Design the magnet body of a power-off brake. Its coil must pull a steel armature across 0.1 mm against six springs, 113 N in all. Distances run from the motor's rear face, in mm.

- Motor: seat 48 across, 1.2 deep; four M2.5 threads on radius 20.75 at 45°. Screws are 12 long, 4 of it in the motor.
- A 15 mm hub turns in the middle.
- Potted coil: 24.2 inside, 35.1 outside, 12.8 long.
- Armature: 48 across, at 16.1 when braked.
- Springs: 4 across, 11.1 long when braked, on radius 20.75 at 30° and every 60°.
- Three spacers set the gap, on radius 20.75 at 0°, 120° and 240°: spigots 3.9 by 1.2, M2.5 screws reaching down to 7.9.
- Lead sleeve: 5 across, leaving at 180°, middle at 12.

Dry, indoors. 3,000 a year.

Flux has to run up the middle, through the armature and back down the rim, so this is a steel pot with a ring groove for the coil. I turn it from 11SMnPb30, which is soft magnetically and cuts fast, then mill, drill and zinc-plate it.

The bore is 16, so the hub turns with 0.5 all round. The groove runs from 24 to 35.5 and leaves an inner pole of 251 mm². The 3 mm back offers 2π × 12 × 3 = 226 mm² where that pole joins it, nearly as much. The pole face lies at 16, ground flat, because the spacers stand on it and set the gap.

Springs, spacers and screws share the rim. Spring holes are 11 deep. The screw heads sink 8 into 4.8 mm counterbores, which leaves only 0.6 of wall toward the coil; that wall carries no load. A 5 mm slot, open at the pole face, takes the sleeve.

CAD program (CadQuery, mm):

```python
"""Yoke."""

import math
import cadquery as cq

EDGE = 0.3  # edge break and lead-in
FINE_EDGE = 0.2
SLIP = 0.02  # play of a pilot, taken off the shaft
PITCH = {2.5: 0.45, 3: 0.5, 4: 0.7, 5: 0.8}  # ISO metric coarse
CLEARANCE_HOLE = {2.5: 2.9, 3: 3.4, 4: 4.5}
DRILL_POINT = 118
DIAGONAL = 45
LEAD_Z = 12
SLEEVE_D = 5
YOKE_D, YOKE_L, YOKE_BORE, GROOVE_INNER_D, GROOVE_OUTER_D, YOKE_BACK = 48, 16, 16, 24, 35.5, 3
BRAKE_M = 2.5
BRAKE_R = 20.75
YOKE_SINK_D = 4.8
YOKE_SINK = 8
GUIDE_THREAD = 8
SPRINGS = 6
SPRING_ANGLE = 30
SPRING_HOLE_D, SPRING_HOLE = 4.3, 11
GUIDES = 3
GUIDE_SEAT_D = 4
GUIDE_SEAT = 1.5
LEAD_SLOT_DEPTH = YOKE_L - LEAD_Z + SLEEVE_D / 2


def tan(angle):
    return math.tan(math.radians(angle))


def tap_drill(m):
    return m - PITCH[m]


def drilled_depth(m, thread):
    return thread + 3 * PITCH[m]


def tapped(m, thread):
    """A tapped hole down from z = 0 with a chamfered mouth, and the pilot hole and its point below it."""
    drill, drilled = tap_drill(m), drilled_depth(m, thread)
    return (
        cq.Workplane("XZ")
        .polyline([
            (0, 0),
            (m / 2 + FINE_EDGE, 0),
            (m / 2, -FINE_EDGE),
            (m / 2, -thread),
            (drill / 2, -thread),
            (drill / 2, -drilled),
            (0, -drilled - drill / 2 / tan(DRILL_POINT / 2)),
        ])
        .close()
        .revolve(360, (0, 0, 0), (0, 1, 0))
    )


yoke = (
    cq.Workplane("XY")
    .circle((YOKE_D - 3 * SLIP) / 2)
    .circle(YOKE_BORE / 2)
    .extrude(YOKE_L)
    .faces("|Z")
    .edges()
    .chamfer(EDGE)
)

groove = (
    cq.Workplane("XY", origin=(0, 0, YOKE_BACK))
    .circle(GROOVE_OUTER_D / 2)
    .circle(GROOVE_INNER_D / 2)
    .extrude(YOKE_L)
)
lead_slot = cq.Workplane("XY", origin=(-BRAKE_R, 0, YOKE_L)).box(YOKE_D / 4, SLEEVE_D, 2 * LEAD_SLOT_DEPTH)
yoke = yoke.cut(groove).cut(lead_slot)

yoke = (
    yoke.copyWorkplane(cq.Workplane("XY", origin=(0, 0, YOKE_L)))
    .polarArray(BRAKE_R, DIAGONAL, 360, 4)
    .cboreHole(CLEARANCE_HOLE[BRAKE_M], YOKE_SINK_D, YOKE_SINK)
    .polarArray(BRAKE_R, SPRING_ANGLE, 360, SPRINGS)
    .hole(SPRING_HOLE_D, SPRING_HOLE)
    .polarArray(BRAKE_R, 0, 360, GUIDES)
    .hole(GUIDE_SEAT_D, GUIDE_SEAT)
)

guide_thread = tapped(BRAKE_M, GUIDE_THREAD).val()
guide_threads = (
    cq.Workplane("XY", origin=(0, 0, YOKE_L - GUIDE_SEAT))
    .polarArray(BRAKE_R, 0, 360, GUIDES)
    .eachpoint(lambda loc: guide_thread.moved(loc), useLocalCoordinates=True)
)

result = yoke.cut(guide_threads)
```
